Carries a robot hand's little and ring fingers with the servo of each. Datum: wrist axis at bench level; x toward the thumb, y back, z up.

- Hinges: little (-43.8, 9, 176), leaning 11° outward; ring (-25.5, 9, 186.5), leaning 7°. Finger forks are 7.4 mm wide, on 2.5 mm screws.
- A 2 mm coupler pin sits 4.8 mm from each hinge, 38° behind the finger's axis.
- Servos: 22.8 x 12.2 mm, ear holes 27.8 apart, ear faces 11.25 from their finger's centre plane. Shafts: little 8 behind and 46 below its hinge, ring 11 in front and 54 below. Struts run in the centre planes; screw heads stand out 2.65.
- Front plate at y -8.5: M2 threads 5 either side of each finger's axis, 19.5 below the hinge; keyways 7.3 x 2.9, 14 below.
- Frame boss: M3 at (-24.3, 17, 113.5); 8 wide, from y 8 to 17, top at z 117.5. It stands on a deck whose top is at z 108.5 and rises 27.7° toward the thumb from x -20.8.
- Cover screw: M2 at (-49.2, 4.5, 162).
- Stall pull: struts 142 N little, 122 N ring; couplers 240 N.
- Stop each finger's heel, 6 above and 5 to 7 behind the hinge, 4° past straight.
- 100 yearly.

Two servos facing opposite ways, two leaning hinges and screws from three sides make a shape with no good mould direction. Powder-printed PA12 needs no supports in those pockets, and the pivot and pin holes are reamed afterwards.

One deep web between the fingers holds both servos, so each strut's pull closes within a single piece. The web keeps 4 mm off each centre plane and so clears the screw heads by 1.35 mm, and by 0.85 mm where they pass the 0.5 mm high zero marks. It leaves 7.25 mm of nylon under each servo ear for the screws.

The hinge posts are 6.8 mm wide, for 0.3 mm a side in the forks, with a 2.5 mm slot for the links. A sloped shoulder on each post stops the finger past straight.

Tapered keys locate the block on the plate. The foot's screw lies more than 40 mm below the plate's screws, which gives them a long lever against tipping.

CAD program (CadQuery, mm):

```python
"""Outer station."""

import math
import cadquery as cq

PIVOT_D = 2.5
PIVOT_PLAY = 0.02
TONGUE_BORE = PIVOT_D + PIVOT_PLAY
HEAD_ROOM = 4.6
PIN_D = 2
SHORT_PIN = 6
LONG_PIN = 12
PIN_FLOORS, KNOCK_OUT = {SHORT_PIN: 2.6, LONG_PIN: 5.8}, 1.2  # how far past the centre plane; the punch hole in the floor
LINK_EYE = 4.6
SLOT = 2.5
TONGUE = 6.8
LEAD_IN = 0.3
INSERT_M2 = (3, 3)
CLEAR_M2, CLEAR_M3, PILOT = 2.4, 3.4, 1.6
GRIP = 7  # what an M2 x 10 screw passes through
LONG, SHORT = (26.5, 22.5), (22.5, 19)  # middle segment and tip: index to ring finger, little finger
RUN_GAP = 0.3
POST_R = 5.5
CORE_HEEL = 6
OVER_STRAIGHT = 4
BASE_ANCHOR = (4.8, -38)
KNUCKLE_Y = 9
FINGERS = {"little": (-43.8, 176, 11, 75, SHORT, "back"), "ring": (-25.5, 186.5, 7, 76, LONG, "front"),
           "middle": (-5, 192.5, 4.5, 75, LONG, "back"), "index": (15.5, 196.5, 2, 72, LONG, "front")}
STATIONS = {"Outer": ("little", "ring", (-24.3, 113.5)), "Inner": ("middle", "index", (7.5, 128.5))}  # fingers; x and z of the screw in its foot
STATION_W, STATION_FRONT, STATION_BACK, STATION_TOP, STATION_FOOT = 16, -17.5, 8, -10, -23.5
STATION_SCREWS = [(-5, -19.5), (5, -19.5)]
STATION_KEY = (7, 2.6, 1.2, -14)  # width, height, depth, z
STATION_SIDE_SCREW = (-4.5, -12.7)
POST_STOP = [(y, CORE_HEEL - y * math.tan(math.radians(OVER_STRAIGHT))) for y in (7, 3)]
STATION_NECK = [(-3.2, STATION_TOP - 1), (7, STATION_TOP - 1), *POST_STOP, (-3.2, 0)]
STRUT_SLOT = [(-12.5, -25), (4.7, -25), (4.7, -16), (2.5, -6.5), (2.5, 1.1), (9, 1.1), (9, 9), (-12.5, 9)]
ROWS = {"front": (-11, -54, -1), "back": (8, -46, 1)}
WEB_SIDE, WEB_BACK, WEB_SHOULDER, WEB_FOOT = 4, 15.9, -22, -66.5  # off each finger's centre plane; y; z where it reaches that depth; z under the front servo
FOOT_BOSS, FOOT_BOSS_Y, FOOT_LUG = 8, (8, 17), 4  # the station's foot is screwed to a boss on the frame's deck
PILOT_DEPTH = 5.3
ZERO_MARK = (1.5, 0.8, 0.5)  # length, width, height; at its servo's middle pulse the horn is pushed on pointing at it
SERVO_L = 22.8
SERVO_W = 12.2
SERVO_AXIS = 6.1
SERVO_EARS, SERVO_EAR_T, SERVO_PITCH = 32.3, 2.5, 27.8
SERVO_MID = SERVO_AXIS - SERVO_L / 2
SERVO_HOLES = [SERVO_MID - SERVO_PITCH / 2, SERVO_MID + SERVO_PITCH / 2]
SERVO_ROOM = 0.25
HORN_T = 2.5
SHORT_HORN = 7.5
SHORT_HORN_TOP = 17.5
LINK_SHOULDER = 2.5
UNDER_HORN = SHORT_HORN_TOP - HORN_T - LINK_SHOULDER / 2
DECK = [(-43, 105.5), (-20, 105.5), (31.5, 132.5), (31.5, 136), (-20.8, 108.5), (-43, 108.5)]


def polar(radius, angle):
    return -radius * math.sin(math.radians(angle)), radius * math.cos(math.radians(angle))


def station_frame(name):
    x, z, fan = FINGERS[name][:3]
    return cq.Location((x, KNUCKLE_Y, z), (0, 1, 0), -fan)


def block(x0, x1, y0, y1, z0, z1):
    return cq.Solid.makeBox(x1 - x0, y1 - y0, z1 - z0, cq.Vector(x0, y0, z0))


def rod(d, start, way, length):
    return cq.Solid.makeCylinder(d / 2, length, cq.Vector(*start), cq.Vector(*way))


def hole(d, mouth, way, depth, lead=LEAD_IN):
    """A hole with a lead-in at its mouth."""
    section = [(0, 0), (d / 2 + lead, 0), (d / 2, lead), (d / 2, depth), (0, depth)]
    tool = cq.Workplane("XZ").polyline(section).close().revolve(360, (0, 0, 0), (0, 1, 0))
    return tool.val().moved(cq.Location(cq.Plane(mouth, (0, 1, 0), way)))


def leaf(profile):
    """A part of a tongue as wide as a fork takes it, with a lead-in on both faces."""
    return profile.extrude(TONGUE).faces("|X").edges().chamfer(LEAD_IN)


def leaf_hole(d, at, side=-1, depth=TONGUE):
    return hole(d, (side * TONGUE / 2, *at), (-side, 0, 0), depth)


def station_servo(row):
    y, z, side = ROWS[row]
    return cq.Location(cq.Plane((side * UNDER_HORN, y, z), (0, 0, -1), (-side, 0, 0)))


def servo_pilots():
    return [hole(PILOT, (x, 0, SERVO_EAR_T), (0, 0, 1), PILOT_DEPTH) for x in SERVO_HOLES]


def zero_mark(at, angle, face):
    """A rib on the horn's side of a servo's seat."""
    length, width, height = ZERO_MARK
    rib = block(at - length, at, -width / 2, width / 2, face, face + height)
    return rib.moved(cq.Location((0, 0, 0), (0, 0, 1), angle))


def knuckle_post(side):
    """A finger's post on the block that is screwed to the knuckle plate. Pin and pivot screw go in from the given side."""
    pin = polar(*BASE_ANCHOR)
    base = block(-STATION_W / 2, STATION_W / 2, STATION_FRONT, STATION_BACK, STATION_FOOT, STATION_TOP)
    start = (-TONGUE / 2, 0, 0)
    knuckle = leaf(cq.Workplane("YZ", origin=start).circle(POST_R))
    eye = leaf(cq.Workplane("YZ", origin=start).moveTo(*pin).circle(LINK_EYE / 2))
    neck = leaf(cq.Workplane("YZ", origin=start).polyline(STATION_NECK).close())
    slot = cq.Workplane("YZ", origin=(-SLOT / 2, 0, 0)).polyline(STRUT_SLOT).close().extrude(SLOT)
    post = (
        cq.Workplane(obj=base)
        .edges("|Y")
        .fillet(1)
        .union(neck)
        .union(knuckle)
        .union(eye)
        .cut(slot)
        .cut(leaf_hole(TONGUE_BORE, (0, 0), side))
        .cut(leaf_hole(PIN_D, pin, side, TONGUE / 2 + PIN_FLOORS[SHORT_PIN]))
        .cut(rod(KNOCK_OUT, (0, *pin), (-side, 0, 0), TONGUE / 2))
        .union(station_key())
    )
    return post.val()


def foot_boss(at, grow=0):
    """The room for the boss that a station's foot is screwed to; it stands on the deck."""
    (x, z), half = at, FOOT_BOSS / 2 + grow
    boss = block(x - half, x + half, FOOT_BOSS_Y[0] - 2, FOOT_BOSS_Y[1], z - 12, z + half)
    return cq.Workplane(obj=boss).edges("|Y and >Z").fillet(half - 1)


def below_deck(top):
    """The room under the deck's upper face raised by top."""
    points = [*((x, z + top) for x, z in DECK[3:]), (DECK[-1][0], 90), (DECK[3][0], 90)]
    return cq.Workplane("XZ", origin=(0, 30, 0)).polyline(points).close().extrude(50)


def station_key():
    w, h, depth, z = STATION_KEY
    draft = 2 * depth * math.tan(math.radians(10))
    return (
        cq.Workplane("XZ", origin=(0, STATION_FRONT, z))
        .rect(w, h)
        .workplane(offset=depth)
        .rect(w - draft, h - draft)
        .loft(ruled=True)
    )


name = "Outer"

*fingers, (x, z) = STATIONS[name]
left, right = (station_frame(finger) for finger in fingers)
half, face = SERVO_W / 2 + SERVO_ROOM, UNDER_HORN - WEB_SIDE
lug = FOOT_BOSS_Y[1] + FOOT_LUG

web = (
    cq.Workplane("YZ", origin=(WEB_SIDE, 0, 0))
    .polyline([(STATION_FRONT, STATION_TOP), (STATION_BACK, STATION_TOP), (WEB_BACK, WEB_SHOULDER), (WEB_BACK, -80), (STATION_FRONT, -80)])
    .close()
    .extrude(STATION_W)
    .edges(cq.selectors.NearestToPointSelector((WEB_SIDE + STATION_W / 2, WEB_BACK, WEB_SHOULDER)))
    .fillet(6)
)
lug_room = (
    cq.Workplane("YZ", origin=(x - 10, 0, 0))
    .polyline([(lug, z - 12), (lug, z + FOOT_BOSS / 2), (lug + 5, z + FOOT_BOSS / 2 + 3), (lug + 5, z - 12)])
    .close()
    .extrude(20)
)
part = (
    cq.Workplane(obj=web.val().moved(left))
    .cut(block(-WEB_SIDE, 20, -30, 30, -100, 0).moved(right))
    .cut(block(-20, 0, -30, FOOT_BOSS_Y[1] - KNUCKLE_Y, -100, WEB_FOOT).moved(right))
    .cut(below_deck(2 * RUN_GAP))
    .cut(foot_boss((x, z), 2 * RUN_GAP))
    .cut(lug_room)
    .cut(rod(CLEAR_M3, (x, FOOT_BOSS_Y[1], z), (0, 1, 0), FOOT_LUG))
)

for finger, frame, side in zip(fingers, (left, right), (-1, 1)):
    seat = frame * station_servo(FINGERS[finger][5])
    edge = -half - (side > 0)  # the front servo's window is open to the plate
    body = block(SERVO_AXIS - SERVO_L - SERVO_ROOM, SERVO_AXIS + SERVO_ROOM, edge, half, 0, face + 1)
    ears = block(SERVO_MID - SERVO_EARS / 2 - SERVO_ROOM, SERVO_MID + SERVO_EARS / 2 + SERVO_ROOM, edge, half, -10, SERVO_EAR_T)
    part = part.cut(body.moved(seat)).cut(ears.moved(seat))
    for pilot in servo_pilots():
        part = part.cut(pilot.moved(seat))
    part = part.union(cq.Workplane(obj=zero_mark(SHORT_HORN + 3, 90, face).moved(seat)))
    part = part.union(cq.Workplane(obj=knuckle_post(side).moved(frame)))

for frame in (left, right):
    for u, level in STATION_SCREWS:
        part = part.cut(rod(CLEAR_M2, (u, STATION_FRONT, level), (0, 1, 0), GRIP).moved(frame))
        part = part.cut(rod(HEAD_ROOM - 0.4, (u, STATION_FRONT + GRIP, level), (0, 1, 0), 30).moved(frame))

part = part.cut(hole(INSERT_M2[0], (-STATION_W / 2, *STATION_SIDE_SCREW), (1, 0, 0), 5.2).moved(left))

result = part
```
